- The layer between the footplate of a walking aid and the clinic's floor.
- Above it lies an aluminium plate with a 0.5 mm pressure film glued under it. Both are about 265 mm long and 125 wide, shaped like a shoe's sole.
- Four button screws hold the plate. Their heads are 7.6 mm across and hang 2.2 mm below it. From the ankle's axis, y rearward, they lie at (36, -22), (-36, -22), (28, 42) and (-28, 42). The film has 10 mm holes there.
- A wearer of 75 kg and a machine of up to 32 kg may stand on one foot.
- Smooth floors, treadmill belts, disinfectant.
- Left and right feet are mirror images; 120 pieces a year in all.

The sole must grip a smooth floor, keep metal off it, and let load through to the film. Natural rubber does all three on a dry floor, and it is glued under the film.

On a floor wet with disinfectant a plain face misses the first. It has no way to let the liquid out, so it can slip, and the wearer can't be counted on to catch himself. So the floor side has grooves 1 mm deep and 1.5 mm wide, one every 3 mm, across the foot and out at its edges, as fine-ribbed sheet has them. The sole must still be tried on a wet floor, both new and with the grooves worn to half their depth, before a patient walks on it.

The screw heads set the thickness. They reach 2.2 - 0.5 = 1.7 mm below the film, so 3 mm of rubber keeps them 1.3 mm off the floor and leaves that much for wear. With the grooves, a sole is changed once they are worn to 0.5 mm deep, while they still drain and 0.8 mm before the heads touch. Thicker rubber would raise the wearer and spread the load before it reaches the film.

Four 10 mm holes clear the heads, so no head presses on the rubber and a key reaches the screws without peeling the sole off.

The outline follows the plate's edge, which leaves no lip to catch on a treadmill. Only one face has grooves, so the other foot can't take the same piece turned over: the program builds the left sole, and the right is cut as its mirror image. A laser cuts both from fine-ribbed sheet, 3 mm thick over its ribs, which lie across the foot; for 120 a year a cutting die isn't worth making.

The part in build123d (millimetres):

```python
"""Left outsole; the right one is its mirror image."""

from build123d import *

HEEL_Y = 74
SOLE = ((0, 74), (44, 62), (60, 20), (56, -40), (52, -100), (40, -164), (-4, -191), (-48, -168), (-64, -105), (-62, -40), (-60, 20), (-44, 62))
OUTSOLE_T = 3
TREAD_YS, TREAD_W, TREAD_DEPTH = range(-189, 75, 3), 1.5, 1  # grooves that drain a wet floor
SOLE_SCREWS = ((36, -22), (-36, -22), (28, 42), (-28, 42))
POST_WEB = 4
LEAD_SLOT = (6.4, 22, 38)
Z = Vector(0, 0, 1)
STANDING = (Align.CENTER, Align.CENTER, Align.MIN)


def block(xs, ys, zs, mode=Mode.ADD):
    with Locations([tuple(sum(span) / 2 for span in (xs, ys, zs))]):
        Box(*(abs(b - a) for a, b in (xs, ys, zs)), mode=mode)


def pegs(d, points, way, length, mode=Mode.ADD):
    with Locations([Plane(p, z_dir=way) for p in points]):
        Cylinder(d / 2, length, align=STANDING, mode=mode)


def holes(d, points, way, depth, mouth=0):
    """Round holes from the points; mouth is the diameter of a 90 degree countersink or lead-in."""
    pegs(d, points, way, depth, Mode.SUBTRACT)
    if mouth:
        with Locations([Plane(p, z_dir=way) for p in points]):
            Cone(mouth / 2, d / 2, (mouth - d) / 2, align=STANDING, mode=Mode.SUBTRACT)


def spans(points):
    """A smooth closed line through the points, as the four poles of each span."""
    steps = [b - a for a, b in zip(points, [*points[1:], points[0]])]
    handles = [(a / a.length**2 + b / b.length**2).normalized() * (2 / 3 / (1 / a.length + 1 / b.length)) for a, b in zip([steps[-1], *steps], steps)]
    return [(points[k - 1], points[k - 1] + handles[k - 1], points[k] - handles[k], points[k]) for k in range(len(points))]


def tangents(points):
    return [(span[3] - span[2]).normalized() for span in spans(points)]


def drawn_in(points, distance):
    return [p + Z.cross(way) * distance for p, way in zip(points, tangents(points))]


def sole_plan(inset=0):
    with BuildSketch() as plan:
        with BuildLine():
            Spline(*drawn_in([Vector(*p) for p in SOLE], -inset), periodic=True)
        make_face()
    return plan.sketch


thickness = OUTSOLE_T
hole_d = 10
notched = False

with BuildPart() as layer:
    extrude(sole_plan(), amount=thickness, dir=Z)
    holes(hole_d, SOLE_SCREWS, Z, thickness)
    if notched:  # for the sensor's lead
        block((-LEAD_SLOT[0] / 2, LEAD_SLOT[0] / 2), (HEEL_Y - POST_WEB, HEEL_Y + 3), (0, thickness), Mode.SUBTRACT)
    with Locations([(0, y, 0) for y in TREAD_YS]):  # z = 0 is the floor side
        Box(200, TREAD_W, 2 * TREAD_DEPTH, mode=Mode.SUBTRACT)

result = layer.part
```
